Under a robot vacuum cleaner, a soft funnel-shaped lip leads dirt to the throat, and it has to be held to the chassis so that it can be replaced. Put the origin on the throat's centre, with z from the floor. The chassis underside is at z 12. The lip's outer wall follows a trapezium with corners at (±21, −3) and (±35, 5), grown by 3.2 mm; at its top it has a flange 0.9 thick that stands out 2.5 more. The dust bin fills the space above, so the chassis has its screw bosses at x ±69.5: sockets 8.5 across, up to z 14.6, for screws of 2.9 x 9.5. Door sills of 10 mm scrape past, and the floor may be wet. One per robot, 100,000 a year.

Clamping the lip by its whole flange avoids glue and keeps it replaceable. I use a flat frame of ABS, 1.8 thick, whose underside at z 10.2 clears the sill; its lower edges are bevelled by 1 so that they don't catch.

The opening follows the lip's wall with 0.2 of play. Round it a rebate 0.9 deep takes the flange, and the 0.9 of plate left below holds it up over 2.3 of its width.

Two arms reach out to the screws. A screw head is 2.4 high and would hang below a plate this thin. So each end has a cup, 8.2 across, that rises into the chassis socket to z 14.6. The head sits inside it at z 12.9 and ends above the plate's underside. The cups also locate the frame, which needs no other pegs. The piece is moulded, and pins in the cavity form the sunk seats.

The model, in FreeCAD:

```python
"""Suction mouth. Clamps the lip's flange to the chassis."""

import FreeCAD as App
import Part
from FreeCAD import Vector

SIDES = (1, -1)  # right, left
CLEAR_29 = 3.2
LEAD_IN = 0.4
CUP_D, CUP_BORE, CUP_SEAT_Z, CUP_Z = 8.2, 6.0, 12.9, 14.6  # sunk seats keep the screw heads off a sill
UNDER_Z = 12.0
BELLY_Z = 10.2  # underside of the frame, which clears a sill of 10
MOUTH_SCREW_X = 69.5
LIP_CORNERS = ((21, -3), (35, 5))
LIP_R_IN = 2.0
LIP_T = 1.2
LIP_FLANGE_T = 0.9


def both(x, y):
    return [(s * x, y) for s in SIDES]


def pad(face, z0, z1):
    """A sketch, extruded."""
    return face.translated(Vector(0, 0, z0)).extrude(Vector(0, 0, z1 - z0))


def bore(d, z0, z1, x, y):
    """A plain hole, left by a straight core pin."""
    return Part.makeCylinder(d / 2, z1 - z0, Vector(x, y, z0))


def turned(section):
    """A section (r, z), revolved about Z."""
    points = [Vector(r, 0, z) for r, z in section]
    face = Part.Face(Part.makePolygon(points + points[:1]))
    return face.revolve(Vector(0, 0, 0), Vector(0, 0, 1), 360)


def slot(length, width):
    x, r = length / 2, width / 2
    return Part.Face(Part.Wire([
        Part.LineSegment(Vector(-x, -r, 0), Vector(x, -r, 0)).toShape(),
        Part.Arc(Vector(x, -r, 0), Vector(x + r, 0, 0), Vector(x, r, 0)).toShape(),
        Part.LineSegment(Vector(x, r, 0), Vector(-x, r, 0)).toShape(),
        Part.Arc(Vector(-x, r, 0), Vector(-x - r, 0, 0), Vector(-x, -r, 0)).toShape(),
    ]))


def screw_cup():
    """A sunk seat for a screw that goes up into the chassis; it also locates its piece."""
    return turned([(0, UNDER_Z), (CUP_D / 2, UNDER_Z), (CUP_D / 2, CUP_Z - LEAD_IN), (CUP_D / 2 - LEAD_IN, CUP_Z), (0, CUP_Z)])


def lip_outline(grow):
    """A funnel in plan, which leads the dirt to the throat as the robot drives."""
    (rear_x, rear_y), (front_x, front_y) = LIP_CORNERS
    corners = [(-rear_x, rear_y), (rear_x, rear_y), (front_x, front_y), (-front_x, front_y), (-rear_x, rear_y)]
    funnel = Part.Face(Part.makePolygon([Vector(x, y, 0) for x, y in corners]))
    return funnel.makeOffset2D(LIP_R_IN + grow)


mouth = pad(lip_outline(LIP_T + 7), BELLY_Z, UNDER_Z)
mouth = mouth.fuse(pad(slot(2 * MOUTH_SCREW_X, CUP_D + 3.4), BELLY_Z, UNDER_Z)).removeSplitter()
mouth = mouth.makeChamfer(1, [e for e in mouth.Edges if e.BoundBox.ZMax < BELLY_Z + 0.1])
mouth = mouth.cut(pad(lip_outline(LIP_T + 0.2), BELLY_Z, UNDER_Z))
mouth = mouth.cut(pad(lip_outline(LIP_T + 2.7), UNDER_Z, UNDER_Z - LIP_FLANGE_T))
for x, y in both(MOUTH_SCREW_X, 0):
    mouth = mouth.fuse(screw_cup().translated(Vector(x, y, 0)))
    mouth = mouth.cut(bore(CUP_BORE, BELLY_Z, CUP_SEAT_Z, x, y))
    mouth = mouth.cut(bore(CLEAR_29, CUP_SEAT_Z, CUP_Z, x, y))

result = mouth.removeSplitter()
Part.show(result)
```
